Insulating block for three poles and five wires of 0.2 to 1.5 mm². Datum: rear corner of its bay, at floor level; x from centre.
- Bay: 17.5 mm wide, 11.25 high; back wall stands 2.1 forward above 8.15. Floor 1.1 thick, open from the back wall to 17.8 forward. Entry from the side.
- Room: 21 forward above the floor, 19.4 below it. A board edge near one side lies 3.3 below the floor, dropping to 10.3 between 9.2 and 11.7 forward.
- Bars 0.8 thick: arms' undersides 8.65 high, legs 6.6 to 7.4 forward, leaving downward.
- Springs 2.2 wide at x 0, ±3.3, ±5.6; outer clamping tips 0.8 farther out. Loops reach 17.7 forward, 8.7 below the floor.
- Wire axes 7.6 high; 2 x 0.4 blade at 1.9.
- Rear plate 15.4 x 6.5 x 1.2, from 1.5 high; holes 1.1 at x ±2.05, 6.3 high.
- Blade push 50 N; soldering heat; flame-retardant; 5 kV between poles.
- 400,000 a year.

Soldering heat travels up the bars, so I use flame-retardant polyamide 6, which bears more heat than polycarbonate. The block is injection moulded, with one slide for the chambers and another for the front openings.

Three tapered chambers open to the rear for loading. The springs are too tall for the bay, so a sump reaches 9.8 mm below the floor and holds their loops. Its front edge hooks under the floor, while a notch at the top rear locks under the back wall.

Partitions run down between the bar legs to lengthen the path through air. Wire entries are 3 mm high and narrow to 2 mm at the clamp, which guides each wire under its bar. The tool openings taper to 2.1 mm square, so a 2 mm blade goes in straight and meets the spring. Two 1.2 mm studs grip the rear plate.

The part in CadQuery (millimetres):

```python
"""Terminal housing."""

import math
import cadquery as cq

WIDTH, HEIGHT, WALL, DRAFT, PLAY, EDGE = 17.5, 90, 1.1, 0.5, 0.1, 0.3
SIDE, MID = WIDTH / 2, HEIGHT / 2
INNER = SIDE - WALL
NOSE = 45
NOSE_LO = MID - NOSE / 2
BAY_H = NOSE_LO / 2
NOTCH_L = 2.1
NOTCH_H = 3.1
RAKE = 3.1
FRONT_R = 42
TERMINAL_L = 18.8
TOE_Y, TOE_T, TOE_L, TOE_GAP = -17, 1.2, 1.2, 1.3
POLE, TWIN = 5.25, 2.8
ENTRIES = [-POLE - TWIN / 2, -POLE + TWIN / 2, 0, POLE - TWIN / 2, POLE + TWIN / 2]
ENTRY_D, ENTRY_Z, ENTRY_R, FUNNEL_D, FUNNEL_Y = 3, 7.6, 0.15, 2.5, -14.8
TOOL_XS, TOOL_W, TOOL_H, TOOL_Z = (-6.7, -3.6, 0, 3.6, 6.7), 2.6, 2.5, 1.9
SLOT_W, SLOT_L, SLOT_Y, SLOT_DEEP = 1.8, 10.4, -7.4, 0.7
THROAT_D, THROAT_Y, TOOL_END, TOOL_AIM = 2, -13.7, 2.1, 0.97
SUMP_Y, SUMP_Z, SKIRT_Y, SKIRT_Z, FIN_Y, CHAMBER_PLAY = -12, -9.8, -9.5, -3, -4, 0.07
PLUG_W = 15.6
PLUG_T = 1.2
PLUG_LO = 1.5
STUD_D = 1.2
STUDS = [(-2.05, 6.3), (2.05, 6.3)]
BAR_T = 0.8
BAR_Z = 8.65
STEP_OUT = (0.4, 1.3)
STEP_IN = (3.6, 5)
LEAF_T = 0.45
LEAF_W = 2.2
LEAF_R = 1.8
LEAF_L = 15.3
LEAF_TIP = (-12.1, 8.6)
LEAN = 20
CRANK = 0.8
LEAVES = {-1: (-5.6, -3.3), 0: (0,), 1: (3.3, 5.6)}  # each pole's springs


def span(plane, u0, u1, v0, v1):
    """A rectangle from edge to edge."""
    return plane.moveTo((u0 + u1) / 2, (v0 + v1) / 2).rect(abs(u1 - u0), abs(v1 - v0))


def across():
    """A side view, to be extruded over the full width."""
    return cq.Workplane("YZ", origin=(-SIDE, 0, 0))


def pole_section(pole, low, high):
    """A pole seen from the front. The outer ones step outward above the bay's floor, as their springs do."""
    inner, outer, crank = LEAVES[abs(pole)][0] - LEAF_W / 2, LEAVES[abs(pole)][-1] + LEAF_W / 2, abs(pole) * CRANK
    points = [(outer, low), (outer, STEP_OUT[0]), (outer + crank, STEP_OUT[1]), (outer + crank, high),
              (inner + crank, high), (inner + crank, STEP_IN[1]), (inner, STEP_IN[0]), (inner, low)]
    return points if pole >= 0 else [(-x, z) for x, z in points[::-1]]


def grown(points, amount):
    """Moves the sides of an anticlockwise polygon outward, keeping its corners sharp."""
    corners = []
    for (x0, z0), (x1, z1), (x2, z2) in zip(points[-1:] + points[:-1], points, points[1:] + points[:1]):
        before = cq.Vector(z1 - z0, x0 - x1).normalized()
        after = cq.Vector(z2 - z1, x1 - x2).normalized()
        shift = (before + after) * (amount / (1 + before.dot(after)))
        corners.append((x1 + shift.x, z1 + shift.y))
    return corners


def chambers():
    """Three pole chambers, open to the rear, and below behind the loops. The bar lies under the ceiling, the springs' loops on the floor."""
    lean, radius = math.radians(LEAN), LEAF_R + LEAF_T / 2
    # Lower end of the clamping leg, where the spring's loop begins
    leg_y = LEAF_TIP[0] - LEAF_L * math.sin(lean)
    leg_z = LEAF_TIP[1] - LEAF_L * math.cos(lean)
    nest_y = leg_y + radius * math.cos(lean) - radius - LEAF_T / 2 - 0.15
    nest_z = leg_z - radius * math.sin(lean) - radius - LEAF_T / 2
    throat = leg_z + (THROAT_Y - leg_y + LEAF_T) / math.tan(lean)

    rooms = []
    for pole in LEAVES:
        section = pole_section(pole, SUMP_Z - 1, BAR_Z + BAR_T - PLAY)
        wires = []
        for y in (nest_y, 0):
            play = CHAMBER_PLAY + (y - nest_y) * math.tan(math.radians(DRAFT))
            wires.append(cq.Wire.makePolygon([cq.Vector(x, y, z) for x, z in grown(section, play)], close=True))
        rooms.append(cq.Solid.makeLoft(wires, True))

    return (
        across()
        .polyline([(0, BAY_H), (THROAT_Y, BAY_H), (THROAT_Y, throat), (nest_y, leg_z - EDGE), (nest_y, nest_z + 0.03),
                   (SUMP_Y, nest_z - 0.03), (SUMP_Y, SUMP_Z - 1), (0, SUMP_Z - 1)])
        .close()
        .extrude(WIDTH)
        .edges(cq.NearestToPointSelector((0, nest_y, nest_z)))
        .fillet(LEAF_R)
        .intersect(cq.Compound.makeCompound(rooms))
    )


# The raked, crowned front
front_block = (
    across()
    .moveTo(-TERMINAL_L, 0)
    .radiusArc((RAKE - TERMINAL_L, BAY_H), FRONT_R)
    .lineTo(0, BAY_H)
    .lineTo(0, 0)
    .close()
    .extrude(WIDTH)
)
block = (
    span(cq.Workplane("XY"), -SIDE, SIDE, -TERMINAL_L - 1, -PLAY / 2)
    .extrude(BAY_H, taper=DRAFT)
    .intersect(front_block)
)
# Rounded edges, and the notch that locks the piece under the bay's overhang
block = block.newObject([e for e in block.edges().vals() if e.Center().y < -1 and e.Center().z > 1]).fillet(EDGE)
under, ahead = BAY_H - NOTCH_H - PLAY, -NOTCH_L - PLAY
block = block.cut(
    across()
    .polyline([(0, under), (0, BAY_H), (ahead - PLAY / 2, BAY_H), (ahead, under)])
    .close()
    .extrude(WIDTH)
)

# The sump reaches into the body and laps the seam; its partitions run on between the bars' legs
toe = TOE_Y - TOE_T / 2
sump = (
    span(cq.Workplane("XY"), PLAY - INNER, INNER - PLAY, toe - TOE_L, -PLAY / 2)
    .extrude(SUMP_Z, taper=DRAFT)
    .cut(span(across(), toe - 2 * TOE_L, toe, -TOE_GAP, 0).extrude(WIDTH))
    .cut(
        across()
        .polyline([(0, SKIRT_Z), (SKIRT_Y, SKIRT_Z), (SUMP_Y, SUMP_Z), (0, SUMP_Z)])
        .close()
        .extrude(WIDTH)
    )
    .union(span(cq.Workplane("XY"), -TWIN, TWIN, SUMP_Y - 1, FIN_Y).extrude(SUMP_Z, taper=DRAFT))
)
housing = block.union(sump)

# Wire entries with a funnel to each clamp
housing = housing.cut(
    cq.Workplane("XZ", origin=(0, FUNNEL_Y, ENTRY_Z))
    .circle(ENTRY_D / 2)
    .pushPoints([(-POLE, 0), (POLE, 0)])
    .slot2D(TWIN + ENTRY_D - PLAY, ENTRY_D)
    .extrude(2 * RAKE)
)
front = max(housing.faces("%CYLINDER").vals(), key=lambda f: f.Area())
housing = housing.newObject([e for wire in front.innerWires() for e in wire.Edges()]).fillet(ENTRY_R)
for x, clamp in zip(ENTRIES, [root + pole * CRANK for pole in LEAVES for root in LEAVES[pole]]):
    housing = housing.cut(
        cq.Workplane("XZ", origin=(0, FUNNEL_Y, ENTRY_Z))
        .moveTo(x, 0)
        .circle(FUNNEL_D / 2)
        .workplane(offset=FUNNEL_Y - THROAT_Y)
        .moveTo(clamp, 0)
        .circle(THROAT_D / 2)
        .loft()
    )

# Tapered openings: a blade 2 x 0.4, pushed straight in, swings the spring's leg back
for x in TOOL_XS:
    housing = housing.cut(
        cq.Workplane("XZ", origin=(0, -TERMINAL_L, TOOL_Z))
        .moveTo(x, 0)
        .rect(TOOL_W, TOOL_H)
        .workplane(offset=-TERMINAL_L - THROAT_Y)
        .moveTo(x * TOOL_AIM, 0)
        .rect(TOOL_END, TOOL_END)
        .loft()
    )
housing = housing.cut(chambers())

# Seat and studs for the back, and the two slots on top
housing = housing.cut(
    span(cq.Workplane("XZ", origin=(0, -PLAY / 2, 0)), -PLUG_W / 2, PLUG_W / 2, PLUG_LO - PLAY, BAY_H)
    .pushPoints(STUDS)
    .circle(STUD_D / 2)
    .extrude(PLUG_T)
)
housing = housing.cut(
    cq.Workplane("XY", origin=(0, 0, BAY_H))
    .pushPoints([(-POLE, SLOT_Y), (POLE, SLOT_Y)])
    .rect(SLOT_W, SLOT_L)
    .extrude(-SLOT_DEEP)
)

result = housing
```
